Each arm of a reformer's footbar swings on a fixed stub under the side rail; design that stub. We use 3,000 a year.

Measure from the rail's outer face. The stub is welded along the underside of a steel plate that reaches 44 mm inward, with its axis 9.5 mm below the plate. Outside, a nylon washer (3 mm thick, bore 17 mm, 30 mm across) comes first, then the arm: aluminium, 12.7 mm thick, bore 16.0 mm, inner face 24 mm out. A 2 mm steel washer and an M8 x 12 button screw hold the arm on. The screw must be fully tight while the arm still turns freely, by hand, a few times a day.

At worst the arm presses on the stub with 1.7 kN, square to the axis. The place is dry and indoors.

The axis height suits 19.05 mm stock bar lying against the plate. The load acts at the arm's middle, 30.4 mm outside the rail: 1,700 x 30.4 / 679 = 76 MPa. S355 carries that easily and welds well.

The bar keeps its full diameter for 64.9 mm, 44 mm of it under the plate for the weld. There it steps down to a 15.9 mm journal, which leaves 0.1 mm in the arm's bore. The shoulder reaches 1 mm past the nylon washer's bore all round and so locates it.

The journal is 15.9 mm long: washer and arm, 15.7 mm together, plus 0.2 mm. The outer washer clamps on the journal's end and not on the arm, so the screw can be tight. The screw reaches 10 mm into an M8 thread 14 mm deep. At the step, hollowed by the thread's drill, the stress is about 42 MPa.

Saw, turn in one setting with a 0.5 mm lead-in chamfer, weld, then powder coat with journal and thread masked.

CAD program (CadQuery, mm):

```python
"""Arm axle. Origin: at its inner end."""

import cadquery as cq

CORE = {4.2: 3, 5: 4.2, 6: 5, 8: 6.8, 10: 8.5, 12: 10.5, 16: 14.5}
RUN_OUT = 4  # a blind hole is drilled so much deeper than its thread
NYLON_T = 3
RAIL_Y = 290
PIVOT_PLATE = (234, 44)
BLOCK = 19.05
LINK_T = 12.7
JOURNAL, JOURNAL_PLAY, END_PLAY, AXLE_THREAD = 16, 0.1, 0.1, 14
ARM_Y = 314  # inner face
AXLE_SHOULDER, JOURNAL_L = ARM_Y - END_PLAY - NYLON_T - RAIL_Y + PIVOT_PLATE[1], NYLON_T + LINK_T + 2 * END_PLAY


def blind_thread(body, d, depth):
    """A tapped hole in the middle of the top face."""
    body = body.faces(">Z").workplane().hole(d, depth)
    return body.faces(">Z").workplane().hole(CORE[d], depth + RUN_OUT)


axle = (
    cq.Workplane("XY")
    .circle(BLOCK / 2)
    .extrude(AXLE_SHOULDER)
    .faces(">Z")
    .workplane()
    .circle((JOURNAL - JOURNAL_PLAY) / 2)
    .extrude(JOURNAL_L)
    .faces(">Z")
    .edges()
    .chamfer(0.5)
)
axle = blind_thread(axle, 8, AXLE_THREAD)

result = axle
```
